Opposite its float, the wheel of a pool cleaner needs a small weight. This piece hangs the weight from a spoke.

- Datum: a point on the spoke, 130 mm from the wheel's axis.
- The spoke is 4.1 mm wide and 5.7 mm deep there. It has a catch that makes it 6 mm wide, over 5 mm across the holder's length and 3.9 mm along it.
- The holder points away from the wheel's axis and to the side away from the hose, its length 38° off the axis. In use the axis leans 45° and the float stays uppermost, so the holder hangs 7° off plumb, its weight below. The weight's centre should lie 45 to 55 mm from the datum.
- The weight is a stainless slug, 16 mm across and 12 mm long, 19 g.
- A cap closes its room. It has a plug, 16.4 mm across and 3.15 mm long, and two opposite barbs, 5 mm wide and 17.6 mm across, that catch 1.5 mm below the rim.
- It must go on without tools and survive knocks and constant jolts.
- No air may stay inside.
- Pool water and sun; 30,000 a year.

Snapping on by hand and taking knocks suit polypropylene, in a grade stabilised against sunlight and chlorine. The piece is a fork, a tapering stem and a barrel, moulded together.

The fork's cheeks are 2.5 mm thick with a 4.4 mm gap, flared at the mouth so that it rides up over the spoke's catch. A window of about 5.25 × 4.2 mm in each cheek then drops over the catch and fixes both place and angle. Further down, a thin web ties the cheeks together, so that the stem doesn't split.

The barrel's centre lies 49 mm from the spoke. It is 21 mm across, and its bore opens from 16.2 to 16.6 mm, which gives draft and lets the slug slide in. The room is 15.6 mm deep, for slug and plug.

Two side windows, 5.5 mm wide, take the cap's barbs and also let water into the barrel. But they sit at half height in use: alone, they would leave some 0.17 cm³ of air in the top 4.6 mm of the bore, which would take 0.17 g off the slug's 17 g under water and miss the need for no air. So the barrel's rim has a notch on the side toward the spoke, 3 mm wide, 4 mm deep and right through the wall. It reaches 0.85 mm past the plug, and needs no further slide.

The cap's plug is hollow, and at most 0.45 mm parts it from the slug, too little to be sure that a bubble gets through to the notch. Some 0.08 cm³ of the air could stay in there. The cap's designer is therefore asked for two slots through the plug's wall, 3 mm wide and as long as the plug, midway between the barbs: whichever way round the cap goes on, one of them meets the notch. The need for no air is met only with these slots.

The mould parts in the plane of the stem. One slide forms the fork's gap and two the barrel's windows.

The part in build123d (millimetres):

```python
"""Weight holder. A fork that snaps over the catch of a spoke, with a barrel for the ballast at its end. The origin is the datum on the spoke; z runs along the holder, 38 degrees off the wheel's axis, with the barrel at -z."""

import math
from build123d import *

DRAFT = 1
PLAY = 0.25  # a side round the cap's barbs, and in all round the spoke's catch
WEIGHT_ARM = 49
WEIGHT_LEAN = 38
CATCH_L, CATCH_PROUD = 5, 0.8  # the catch on the spoke
FORK_R, FORK_GAP, FORK_T, FORK_L = 6.5, 4.4, 2.5, 12
BARREL_R, BARREL_HALF, BARREL_T = 10.5, 10, 2.2
BALLAST_D = 16
PLUG_BARB_W = 5
PLUG_CATCH = 1.5
NOTCH_W, NOTCH_DEPTH = 3, 4  # in the barrel's rim; it reaches past the cap's plug
CATCH_H = CATCH_L * math.tan(math.radians(WEIGHT_LEAN))  # its diagonal lies in the wheel's parting
BARREL_RIM = BARREL_HALF - BARREL_T
BARREL_BORE_R = BALLAST_D / 2 + 0.28


def tan(degrees):
    return math.tan(math.radians(degrees))


def outline(*points):
    """A face through the points, in the order given."""
    face = Face(Wire.make_polygon(points))
    return face if face.normal_at().Z > 0 else -face


def turned(*points):
    """A solid of revolution about z through (radius, z) points."""
    with BuildPart() as part:
        with BuildSketch(Plane.XZ):
            add(outline(*points))
        revolve(axis=Axis.Z)
    return part.part


def slab(face, half, draft=DRAFT):
    """A side view, drawn out to both sides of the parting plane y = 0."""
    with BuildPart() as part:
        with BuildSketch(Plane.XZ):
            add(face)
        extrude(amount=half, both=True, taper=draft)
    return part.part


def fork_gap(top=FORK_R + 4):
    """The gap between the cheeks, flared at its mouth; below FORK_L a web ties them."""
    half = [(FORK_GAP / 2 + CATCH_PROUD + 0.3 + top * tan(DRAFT), top), (FORK_GAP / 2 + CATCH_PROUD + 0.3, FORK_R + 2), (FORK_GAP / 2 + 0.12, FORK_R - 2), (FORK_GAP / 2, -8), (1, 23 - WEIGHT_ARM)]
    with BuildPart() as gap:
        with BuildSketch(Plane.YZ):
            add(outline(*half, *[(-y, z) for y, z in half[::-1]]))
        extrude(amount=2 * FORK_R, both=True)
        add(slab(outline((-0.8, -FORK_L), (-1.3, -WEIGHT_ARM), (1.3, -WEIGHT_ARM), (0.8, -FORK_L)), FORK_R, 0), mode=Mode.SUBTRACT)
    return gap.part


def barrel_window(side, reach=BARREL_R + 1):
    """Takes a barb of the cap, and lets water into the barrel"""
    with BuildPart() as window:
        with BuildSketch(Plane.YZ.offset(side * (BARREL_BORE_R - 1))):
            with Locations((BARREL_RIM - PLUG_CATCH - 1, -WEIGHT_ARM)):
                Rectangle(2.1, PLUG_BARB_W + 2 * PLAY)
        extrude(amount=side * (reach - BARREL_BORE_R + 1))
    return window.part


def barrel_notch():
    """Lets the air out of the barrel: it is on the side toward the spoke, uppermost in use, and widens toward the rim"""
    half, floor, top = NOTCH_W / 2, BARREL_RIM - NOTCH_DEPTH, BARREL_RIM + 1
    wide = half + (top - floor) * tan(DRAFT)
    with BuildPart() as notch:
        with BuildSketch(Plane.XY.offset(BARREL_BORE_R - 1 - WEIGHT_ARM)):
            add(outline((-half, floor), (half, floor), (wide, top), (-wide, top)))
        extrude(amount=BARREL_R - BARREL_BORE_R + 2)
    return notch.part


cheek, rim = FORK_GAP / 2 + FORK_T, BARREL_RIM
with BuildSketch() as side:
    with Locations((0, 2)):
        Circle(FORK_R)
    add(outline((-FORK_R, 2), (-FORK_R, -14), (-3.8, 6 - WEIGHT_ARM), (3.8, 6 - WEIGHT_ARM), (FORK_R, -14), (FORK_R, 2)))
with BuildPart() as barrel:
    add(turned((0, -BARREL_HALF), (BARREL_R - 0.2, -BARREL_HALF), (BARREL_R, 0), (BARREL_R - 0.15, rim), (0, rim)))
    fillet(barrel.edges().group_by(Axis.Z)[0], 2.5)
with BuildPart() as holder:
    add(slab(side.sketch, cheek + 1, 3))
    with BuildSketch(Plane.YZ):
        half = [(cheek, 2 * FORK_R), (cheek, -10), (1.8, 13 - WEIGHT_ARM), (1.8, -WEIGHT_ARM)]
        add(outline(*half, *[(-y, z) for y, z in half[::-1]]))
    extrude(amount=2 * FORK_R, both=True, mode=Mode.INTERSECT)
    add(fork_gap(), mode=Mode.SUBTRACT)
    Box(CATCH_L + PLAY, 4 * cheek, CATCH_H + PLAY, mode=Mode.SUBTRACT)
    with Locations(Pos(0, 0, -WEIGHT_ARM) * Rot(-90, 0, 0)):
        add(barrel.part)
        add(turned((0, -rim), (BALLAST_D / 2 + 0.1, -rim), (BARREL_BORE_R, rim), (0, rim)), mode=Mode.SUBTRACT)
    add([barrel_window(1), barrel_window(-1), barrel_notch()], mode=Mode.SUBTRACT)

result = holder.part
```
